Design the foot that joins a robot arm's first joint to its pedestal. Heights are from the pedestal's top, angles about the arm's axis.

- **Pedestal:** 190 mm across. Four M8 threads, 15 deep, on a 170 mm circle at 45°, 135° and so on. Two 8 mm pins on the same circle at 90° and 270°, standing 8 mm proud.
- **Joint:** its spigot, 127.9 mm across, enters 12 mm deep from a mouth at 95.7 mm. It has ten radial M5 threads 6 mm below the mouth, at 18° and every 36°, and a 5 mm radial pin at 0°, whose outer end is at radius 71.7.
- **Seal:** two rubber rings, 143.2 mm bore, cover the top 11.5 mm outside, over the screws.
- **Cable:** 4.6 mm, along the axis.

It takes 330 N m of tilt and 330 N m of twist. Dust and splashes. 100 a year.

Nearly everything here is round, so the foot is turned from 6061-T6, with pockets and holes milled afterwards. It flares from 149 mm under the rings to the pedestal's 190 mm and is hollow for the cable.

A 128 mm socket takes the spigot. Ten milled notches give the M5 heads flat seats with 4.95 mm of wall beneath, and keep the heads below the 144 mm rebate on which the rubber rings grip. An eleventh notch gives access to the clocking pin.

At the bottom, 330 N m pulls the hardest-loaded M8 with 4 × 330 / (4 × 0.17) = 1.9 kN. The screws sit 20 mm above the pedestal in pockets that are open above and outward, so a key comes straight down.

One locating pin has a close 8.05 mm hole and the other an open slot 8.1 mm wide. Together they fix the angle without fighting over the pins' spacing.

The part in CadQuery (millimetres):

```python
"""Arm foot. z = 0 is the socket's mouth, 95.7 above the pedestal's top."""

import math
import cadquery as cq

LEAD = 0.5  # lead-in chamfer


def polar(radius, degrees):
    return radius * math.cos(math.radians(degrees)), radius * math.sin(math.radians(degrees))


def circle_of(diameter, count, start=0):
    return [polar(diameter / 2, start + k * 360 / count) for k in range(count)]


SHOULDER_HEIGHT = 180.7
BASE_HOUSING_HEIGHT = 85
BAND = 1.5
SEAT_CUTTER = 6  # mills the notches that give each connection screw a flat seat

RADIUS = 74.5  # barrel
BRANCH = RADIUS - 1
SCREW = 5  # thread of connection screws
SCREW_CLEAR = 5.5
SCREW_HEAD = 2.75  # ISO 7380: head height
SOCKET = 64  # radius of the bore that takes an output flange or a tube's end piece
SOCKET_DEPTH = 12
SOCKET_SCREWS = 10
RING_BAND = 11.5  # width of the rebate for flat ring and sponge ring
SOCKET_FLAT = 2 * SCREW
SOCKET_SCREW_Z = -1 - SOCKET_FLAT / 2
SOCKET_SCREW_SEAT = BRANCH - BAND - 0.3 - SCREW_HEAD

FOOT, FOOT_CIRCLE, FOOT_HOLE, FOOT_PIN = 190, 170, 8.5, 8
FOOT_HEIGHT = SHOULDER_HEIGHT - BASE_HOUSING_HEIGHT
FOOT_RIM, FOOT_SEAT, FOOT_POCKET, FOOT_FLARE, FOOT_PIN_DEPTH = 26, 20, 17, 30, 11
FOOT_BOLTS, FOOT_PINS = circle_of(FOOT_CIRCLE, 4, 45), circle_of(FOOT_CIRCLE, 2, 90)


def screw_angles():
    return [(k + 0.5) * 360 / SOCKET_SCREWS for k in range(SOCKET_SCREWS)]


def seat_notch():
    return (
        cq.Workplane("XY")
        .center(SOCKET_SCREW_SEAT + SEAT_CUTTER, 0)
        .rect(2 * SEAT_CUTTER, SOCKET_FLAT + SEAT_CUTTER)
        .extrude(SOCKET_SCREW_Z - SOCKET_FLAT / 2)
        .edges("|Z")
        .fillet(SEAT_CUTTER / 2)
    )


def radial_hole(diameter):
    """A hole from a notch's flat seat into the socket."""
    return (
        cq.Workplane("YZ", origin=(SOCKET_SCREW_SEAT, 0, SOCKET_SCREW_Z))
        .circle(diameter / 2)
        .extrude(-(SOCKET_SCREW_SEAT - SOCKET + 1))
    )


def foot_profile():
    return [
        (73, LEAD - FOOT_HEIGHT),
        (73 + LEAD, -FOOT_HEIGHT),
        (FOOT / 2 - LEAD, -FOOT_HEIGHT),
        (FOOT / 2, LEAD - FOOT_HEIGHT),
        (FOOT / 2, FOOT_RIM - FOOT_HEIGHT),
        (RADIUS, -14),
        (RADIUS, -RING_BAND),
        # the socket, from the flat ring's rebate over the mouth to the bore's floor
        (BRANCH - BAND, -RING_BAND),
        (BRANCH - BAND, 0),
        (SOCKET + LEAD, 0),
        (SOCKET, -LEAD),
        (SOCKET, -SOCKET_DEPTH),
        (62, -SOCKET_DEPTH),
        (62, -16),
        (69, -23),
        (73, -45),
    ]


foot = cq.Workplane("XZ").polyline(foot_profile()).close().revolve(360, (0, 0, 0), (0, 1, 0))

# The connection screws round the socket. Tightened to 7 kN, a button head presses its flat seat with under 150 MPa.
# A third of that closes the socket; with the rest, friction of 0.15 carries 450 N m.
for angle in screw_angles():
    foot = foot.cut(seat_notch().rotate((0, 0, 0), (0, 0, 1), angle))
    foot = foot.cut(radial_hole(SCREW_CLEAR).rotate((0, 0, 0), (0, 0, 1), angle))

# Between two screws one pin clocks the connection. Its end stands in a notch like theirs, where pliers reach it
foot = foot.cut(seat_notch()).cut(radial_hole(SCREW))


def flared_slot(angle):
    return (
        cq.Workplane("XY", origin=(FOOT_CIRCLE / 2, 0, FOOT_SEAT - FOOT_HEIGHT))
        .transformed(rotate=(0, 0, angle))
        .center(10, 0)
        .slot2D(20 + FOOT_POCKET, FOOT_POCKET)
        .extrude(FOOT_HEIGHT)
    )


pocket = flared_slot(-FOOT_FLARE).union(flared_slot(FOOT_FLARE))
for k in range(4):
    foot = foot.cut(pocket.rotate((0, 0, 0), (0, 0, 1), 45 + 90 * k))

underside = cq.Workplane("XY", origin=(0, 0, -FOOT_HEIGHT))
foot = foot.cut(underside.pushPoints(FOOT_BOLTS).circle(FOOT_HOLE / 2).extrude(FOOT_SEAT))

# a hole for one pin, an open slot for the other
foot = foot.cut(underside.pushPoints(FOOT_PINS[:1]).circle(FOOT_PIN / 2 + 0.025).extrude(FOOT_PIN_DEPTH))
foot = foot.cut(
    underside.pushPoints([(0, -FOOT_CIRCLE / 2 - 8)])
    .slot2D(20 + FOOT_PIN + 0.1, FOOT_PIN + 0.1, 90)
    .extrude(FOOT_PIN_DEPTH)
)

result = foot
```
